Two compression springs snap a switch over dead centre. Each needs a support at its fixed end that lets it rock and keeps it from buckling.
- The plastic frame offers a round cradle, 5.4 mm in diameter and 12 mm deep, open toward the switch shaft. Its axis is parallel to that shaft and 47 mm from it. Its mouth is 3.7 mm wide at the narrowest, in a face 8.4 mm wide and 1.8 mm from the axis.
- A finger of the other frame half closes the cradle, leaving 12.6 mm.
- The spring is 12 mm outside, of 2.1 mm wire. Its fixed end sits 5 mm from the cradle's axis, and it works between 33.3 and 25.0 mm.
- At its moving end a flat steel guide, 4 x 1.9 mm, points back through the coil. Its tip is 18.3 mm from the cradle's axis at the longest and 10 mm at the shortest. Its shoulder comes to 26.5 mm.
- Load up to 271 N, rocking about 14.5° to either side, 20,000 strokes.
- Two per switch: 60,000 a year.

Pivot, spring plate and guide are moulded as one piece in glass-filled polyamide, which runs in the plastic cradle. A slide in the mould cores the socket.

The pivot is 5 mm in diameter and 12.2 mm long, so 271 N presses it with 271 / 61 = 4.4 MPa. A thin web joins it to the plate and leaves room to rock in the cradle's mouth. The plate is 12 mm wide, like the spring, with its face 5 mm from the pivot.

A 7.5 mm stem fills the coil's 7.8 mm inside and stops it from buckling. It ends at 26 mm, half a millimetre short of the guide's shoulder at dead centre. Its socket, 4.5 x 2.4 mm at the mouth, goes down to 7 mm. The guide's tip therefore has 3 mm to spare at the shortest length and still sits 7.7 mm deep at the longest.

The model, in build123d:

```python
"""Spring seat. It rocks in the rear frame; the guide's tail slides in its socket."""

from build123d import *

DRAFT = 0.6
SEAT_D = 5
SEAT_L = 5
STEM_L = 26
CUT = Mode.SUBTRACT


def rect(x0, x1, y0, y1):
    return [(x0, y0), (x1, y0), (x1, y1), (x0, y1)]


def outline(corners):
    """A face from corners (x, y) or (x, y, radius)."""
    with BuildSketch() as sketch:
        Polygon([c[:2] for c in corners], align=None)
        for x, y, radius in (c for c in corners if len(c) == 3):
            fillet(sketch.vertices().sort_by_distance((x, y, 0))[0], radius)
    return sketch.face()


def pad(shape, z0, z1, mode=Mode.ADD, taper=DRAFT):
    """A pad or pocket from z0 that narrows toward z1 by its draft."""
    face = outline(shape) if isinstance(shape, list) else shape
    solid = Solid.extrude(Pos(Z=z0) * face, (0, 0, z1 - z0))
    walls = [f for f in solid.faces() if abs(f.normal_at().Z) < 0.5]
    add(solid.draft(walls, Plane((0, 0, z0), z_dir=(0, 0, z1 - z0)), taper) if taper else solid, mode=mode)


def post(d, z0, z1, mode=Mode.ADD, taper=DRAFT):
    """A round pad or pocket."""
    pad(Face(Wire.make_circle(d / 2)), z0, z1, mode, taper)


with BuildPart() as seat:
    post(SEAT_D, 0, 6.1)
    post(1.8, 6.1, 0, CUT)
    pad(rect(-1.15, 1.15, 0, SEAT_L - 1), 0, 5.5)
    pad(rect(-6, 6, SEAT_L - 2, SEAT_L), 0, 5.8)
    mirror(about=Plane.XY)
    with Locations(Rot(X=-90)):
        post(7.5, SEAT_L - 0.5, STEM_L, taper=0)
        pad(rect(-2.25, 2.25, -1.2, 1.2), STEM_L, SEAT_L + 2, CUT)

result = seat.part
```
